- A switchgear cabinet hangs on a machine's steel frame. Inside, a 5 mm mounting plate must stand 15 mm clear of the cabinet's 2 mm rear sheet.
- Four M10 screws go through the plate, this part and the sheet, into bars on the frame. The holes in plate and sheet are 11 mm.
- The plate with its equipment weighs about 55 kg. Each screw is tightened to about 25 kN, and this part carries that force between plate and sheet.
- Dry inside, but in a damp workshop.
- 240 a year.

The screw's clamping force decides this part, not the 55 kg. It has to pass 25 kN without being crushed, so it is a short steel tube round the screw.

Tube of 22 x 4 has a ring of 226 mm²: 25,000 / 226 = 111 MPa, under half the yield of S235. The 14 mm bore passes an M10 screw with room to spare, and the 22 mm outside still bears well beyond the 11 mm holes in plate and sheet.

It is sawn from stock tube to 15 mm, the gap asked for. All four must be cut to the same stop, or the plate would be bent as the screws are tightened. Tumbling removes the saw's burrs, which would otherwise stand between the faces, and zinc plating keeps off rust.

The model, in OpenSCAD:

```openscad
// Backplate spacer.

$fn = 96;

eps = 0.01;
BACKPLATE_GAP = 15;
SPACER = [22, 4];  // outer diameter, wall

difference() {
    cylinder(d = SPACER[0], h = BACKPLATE_GAP);
    translate([0, 0, -eps])
        cylinder(d = SPACER[0] - 2 * SPACER[1], h = BACKPLATE_GAP + 2 * eps);
}
```
